Four rounded corners join the aluminium rails of a clock's frame, and the clock stands on the lower two. At 8,000 a year, one design should fit all four places.

Take the centre of the bend and the clock's front as datum. Two rails meet at right angles, each ending level with the centre. Their outer faces lie 29.7 mm from it and their inner wall faces 28.1 mm. Each rail offers two channels, 10.2 mm wide, centred 10 and 40 mm behind the front, with countersunk 3.2 mm holes 15 mm from the rail's end. The frame is 50 mm deep and has a 10 mm front border that must carry on round the bend. A pane with corners of 27.7 mm radius sits 1.3 mm behind the front. A carrier and the back cover, with the same corners, sit 31.5 and 48 mm behind it; all three sheets are 2 mm thick and reach into the bend. The clock weighs 15 N, and the upper corners come off for repairs.

Black ABS, injection moulded, gives bend, border and tabs in one piece. The outer radius is 30 mm, so the corner stands 0.3 mm proud of the rails: the clock rests on plastic, and a small mismatch at the seam looks intended.

Two tabs enter each rail. They are 9.8 mm wide, 0.2 mm clear on each side, and 21.5 mm long, which leaves 6.5 mm beyond the screw. Each is cored to walls of 1.2 mm round a 6.2 mm boss with a 2.4 mm pilot, where a 3 x 8 mm screw forms its thread over about 6 mm. The tabs' side ribs run on round the bend and tie both pairs together.

All rails offer the same channels, so one piece, turned in quarter steps, fits all four places. Its two pairs of tabs are cored in directions at right angles: the mould's halves form one pair, two slides the other. Threads in ABS wear with each repair, so screws must be started by hand.

The model, in CadQuery:

```python
"""Corner. A quarter turn about z, which runs rearward, with two tabs for each rail."""

import math
import cadquery as cq

DEPTH = 50
CORNER_R = 30
BORDER = 10
PROUD = 0.3  # the corners stand out from the rails, at the sides and in front
WALL, LIP = 1.6, 1
FRAME_SCREW_END, FRAME_SCREW_Y = 15, (10, 40)  # from the seam; from the front
FRAME_SCREW_HOLE, FRAME_SCREW_PILOT = 3.2, 2.4
TAB_L = 21.5
TAB_W = 9.8
TAB_INSET = 8.6
TAB_WALL = 1.2
TAB_RAMP, TAB_BOSS, TAB_WEB = 9.5, 6.2, 3.5
CORNER_INNER, CORNER_DEEP = CORNER_R - PROUD - WALL, CORNER_R - PROUD - TAB_INSET  # radii of a corner's wall and of its ribs
CORNER_DRAFT = 0.8
LEAD_IN, ROOT_R = 0.4, 0.4  # chamfer round the tabs' tips; radii in the bend's inside corners
PANE_Y = PROUD + LIP


def slope(degrees):
    return math.tan(math.radians(degrees))


def span(x0, x1, width):
    """A rectangle from x0 to x1, centred across."""
    return cq.Sketch().push([((x0 + x1) / 2, 0)]).rect(x1 - x0, width)


def boss(inset):
    """The screw's boss and its web, drawn in by inset all round."""
    return (
        cq.Sketch()
        .circle(TAB_BOSS / 2 - inset)
        .rect(TAB_WEB - 2 * inset, TAB_W - TAB_WALL - 2 * inset)
        .clean()
    )


inner, deep = CORNER_INNER, CORNER_DEEP
lean, lip_lean = slope(CORNER_DRAFT) * (inner - deep), slope(CORNER_DRAFT) * BORDER
ribs = [y + way * (TAB_W - TAB_WALL) / 2 for y in FRAME_SCREW_Y for way in (-1, 1)]
half = TAB_WALL / 2


def rib(z):
    """The corners of a rib's section, from the rear to the front."""
    return [(inner, z + half), (deep, z + half - lean), (deep, z - half + lean), (inner, z - half)]


tabs = cq.Workplane("XZ")
for z in ribs:
    tabs = tabs.polyline(rib(z)).close()
tabs = tabs.extrude(TAB_L)
for z in FRAME_SCREW_Y:
    body = (  # the body between two ribs, ramped up to the corner's wall
        cq.Workplane("XY", origin=(0, 0, z - (TAB_W - TAB_WALL) / 2))
        .polyline([(inner + half, TAB_RAMP / 3), (deep, -TAB_RAMP), (deep, -TAB_L), (inner, -TAB_L), (inner, 0), (inner + half, 0)])
        .close()
        .extrude(TAB_W - TAB_WALL)
    )
    tabs = tabs.union(body)
tabs = tabs.faces("<Y").edges().chamfer(LEAD_IN)

floor, end, wide = deep + TAB_WALL, -TAB_L + TAB_WALL + LEAD_IN, TAB_W - 2 * TAB_WALL
rise = cq.Location((0, 0, inner - floor))
for z in FRAME_SCREW_Y:
    core = (  # cored from the rail's side
        cq.Workplane("YZ", origin=(floor, 0, z))
        .placeSketch(
            span(end + lean, -TAB_RAMP - half, wide - 2 * lean),
            span(end, -TAB_WALL / 2, wide).moved(rise),
        )
        .loft()
    )
    post = (
        cq.Workplane("YZ", origin=(floor, -FRAME_SCREW_END, z))
        .placeSketch(boss(0), boss(slope(CORNER_DRAFT) * (inner - floor)).moved(rise))
        .loft()
    )
    tabs = tabs.cut(core).union(post)
tabs = (
    tabs.copyWorkplane(cq.Workplane("YZ", origin=(inner, 0, 0)))
    .pushPoints([(-FRAME_SCREW_END, z) for z in FRAME_SCREW_Y])
    .cskHole(FRAME_SCREW_PILOT, FRAME_SCREW_HOLE, 90, depth=TAB_INSET)
)

outline = [(CORNER_R, 0), (CORNER_R, DEPTH), (inner, DEPTH)]
for z in reversed(ribs):
    outline += rib(z)
outline += [(inner, PANE_Y), (CORNER_R - BORDER, PANE_Y - lip_lean), (CORNER_R - BORDER, lip_lean)]
section = (
    cq.Sketch()
    .polygon(outline + outline[:1])
    .vertices(cq.selectors.BoxSelector((inner - 0.01, 0, -1), (inner + 0.01, DEPTH - 1, 1)))
    .fillet(ROOT_R)
)
corner = (
    cq.Workplane("XZ")
    .placeSketch(section)
    .revolve(90, (0, 0, 0), (0, 1, 0))
    .union(tabs)
    .union(tabs.mirror((1, -1, 0)))
)

result = corner
```
